Gloved hands carry up to 80 kg by this handle sleeve, on a vacuum lifter used outdoors.
- It goes over an aluminium tube, 15 mm in diameter and 116 mm long, which is clamped between two side plates. The clamping force must stay in the tube.
- One end of the tube is knurled, slightly over 15 mm, and is pressed in last to stop the sleeve turning.
- At least 100 mm of length for the hand, which should stay off the side plates.
- Diameter at most 30 mm, to keep finger room.
- Rain, dirt, 0 to 40 °C.
- 600 a year; no money for a mould.

With no mould to pay for, I turn the sleeve from black acetal bar. Acetal machines cleanly, takes up hardly any water and is tough enough for the knurl to bite into.

The tube inside carries the load, so the sleeve only has to suit the hand. It swells to 26 mm in the middle and narrows to about 19 mm near the ends, which leaves 2 mm of plastic over the tube at its thinnest. Collars of 23 mm keep the glove off the side plates, and their inner edges are rounded to 1.5 mm because fingers press there.

The length is 115.6 mm, 0.4 mm less than the tube, so the nuts clamp metal and the plastic cannot creep and loosen them. The 15 mm bore has a 0.5 mm chamfer at each end to lead the tube in.

CAD program (build123d, mm):

```python
"""Grip."""

from build123d import *

BOX_W = 122
SIDE_T = 3
TUBE_D = 15
TUBE_L = BOX_W - 2 * SIDE_T
GRIP_L, GRIP_BELLY, GRIP_NECK, GRIP_BORE = TUBE_L - 0.4, 26, 19, TUBE_D  # the nuts clamp the tube, not the plastic
COLLAR_D, COLLAR_L, COLLAR_R, NECK_R = 23, 3, 1.5, 2.5
EDGE = 0.5


def grip_section():
    """Half the grip: x is the radius, y runs along it."""
    half = GRIP_L / 2
    neck = half - COLLAR_L - (COLLAR_D - GRIP_NECK) / 2
    with BuildSketch() as section:
        with BuildLine():
            ThreePointArc((GRIP_NECK / 2, -neck), (GRIP_BELLY / 2, 0), (GRIP_NECK / 2, neck))
            Polyline((GRIP_NECK / 2, neck), (COLLAR_D / 2, half - COLLAR_L), (COLLAR_D / 2, half), (GRIP_BORE / 2, half),
                     (GRIP_BORE / 2, -half), (COLLAR_D / 2, -half), (COLLAR_D / 2, COLLAR_L - half), (GRIP_NECK / 2, -neck))
        make_face()
        fillet(section.vertices().group_by(Axis.X)[1], NECK_R)
        fillet(section.vertices().group_by(Axis.X)[-1].sort_by(Axis.Y)[1:-1], COLLAR_R)
        chamfer(section.vertices().group_by(Axis.X)[0], EDGE)
    return section.sketch


section = grip_section()
with BuildPart() as grip:
    with BuildSketch(Plane.XZ):
        add(section)
    revolve(axis=Axis.Z)

result = grip.part
```
